- Closes a service hatch in the front of a clinic cart, over a circuit board.
- The hatch is 130 wide and 110 mm high, in a flat 9 mm plywood panel.
- Four M5 fixing points stand at the corners of a rectangle 150 wide and 142 mm high. Its centre is 10 mm below the hatch's centre. At each, a plain round spacer, 20 mm long and 10 mm across, stands on the panel round the screw.
- No load but knocks from feet and chairs.
- It must come off with a hand tool, and its edges must be safe to touch.
- Indoors, wiped clean; ten a year.

A flat lid would do, but a shallow box turns its cut edges toward the panel and is much stiffer against a knock. I make it 180 x 172 mm, which puts the screws 15 mm in from the edges and laps the hatch by at least 21 mm all round.

The blank is cut by laser from 1.5 mm 5052, which bends at an inside radius of one thickness without cracking. Four walls are folded back to the panel, and the cover's outer face stands 21.5 mm off it: the 20 mm spacers, which keep the screws from pulling the face in, and the 1.5 mm sheet. Each wall is only as long as the flat between the bends, so the corners stay open by a few millimetres and need no welding.

Four 5.5 mm holes in the face take the screws. Tumbling rounds the edges.

CAD program (build123d, mm):

```python
"""Front cover."""

import math
from build123d import *

CLEAR = {3: 3.4, 4: 4.5, 5: 5.5, 6: 6.6, 8: 9, 10: 11}
COVER_W = 180
COVER_H = 172
COVER_DEEP = 21.5
COVER_T = 1.5
COVER_EDGE = 15


def polar(r, angle, centre=(0, 0)):
    return centre[0] + r * math.cos(math.radians(angle)), centre[1] + r * math.sin(math.radians(angle))


def corners(w, h, centre=(0, 0)):
    return [(centre[0] + i * w / 2, centre[1] + j * h / 2) for i in (-1, 1) for j in (-1, 1)]


COVER_SCREWS = corners(COVER_W - 2 * COVER_EDGE, COVER_H - 2 * COVER_EDGE)


def box_between(x0, y0, x1, y1, r=0):
    with BuildSketch() as sketch:
        with Locations(((x0 + x1) / 2, (y0 + y1) / 2)):
            RectangleRounded(x1 - x0, y1 - y0, r) if r else Rectangle(x1 - x0, y1 - y0)
    return sketch.sketch


def rectangle(w, h, r=0):
    return box_between(-w / 2, -h / 2, w / 2, h / 2, r)


def plate(outline, thickness, holes=(), cutouts=()):
    """A flat piece: its outline, round holes as (diameter, points), and other cut-outs."""
    with BuildPart() as part:
        with BuildSketch():
            add(outline)
            for d, points in holes:
                with Locations(*points):
                    Circle(d / 2, mode=Mode.SUBTRACT)
            for cutout in cutouts:
                add(cutout, mode=Mode.SUBTRACT)
        extrude(amount=thickness, dir=(0, 0, 1))
    return part.part


def band(path, thickness, width):
    """A bent strip. It starts at the origin along X, and is Y wide. path: flats as lengths, bends as (inner radius, angle), positive toward +Z."""
    under, over, here, heading = [], [], (0, 0), 0
    for step in path:
        if isinstance(step, tuple):
            r, angle = step
            side = math.copysign(90, angle)
            radii = (r + thickness, r) if angle > 0 else (r, r + thickness)
            centre = polar(radii[0], heading + side, here)
            for edges, radius in zip((under, over), radii):
                edges.append([polar(radius, heading - side + angle * f, centre) for f in (0, 0.5, 1)])
            heading += angle
        else:
            under.append([here, polar(step, heading, here)])
            over.append([polar(thickness, heading + 90, p) for p in under[-1]])
        here = under[-1][-1]
    with BuildPart() as strip:
        with BuildSketch(Plane.XZ):
            with BuildLine():
                for points in [*under, *over, [under[0][0], over[0][0]], [under[-1][-1], over[-1][-1]]]:
                    ThreePointArc(*points) if len(points) == 3 else Line(*points)
            make_face()
        extrude(amount=width, dir=(0, 1, 0))
    return strip.part


COVER_FLAT = (COVER_W - 4 * COVER_T, COVER_H - 4 * COVER_T)  # between the bends
COVER_WALL = COVER_DEEP - 2 * COVER_T

w, h = COVER_FLAT
with BuildPart() as cover:
    add(plate(rectangle(w, h), COVER_T, [(CLEAR[5], COVER_SCREWS)]))
    for angle, out, across in ((0, w, h), (90, h, w), (180, w, h), (270, h, w)):
        with Locations(Rot(0, 0, angle) * Pos(out / 2, -across / 2)):
            add(band([(COVER_T, 90), COVER_WALL], COVER_T, across))

result = cover.part
```
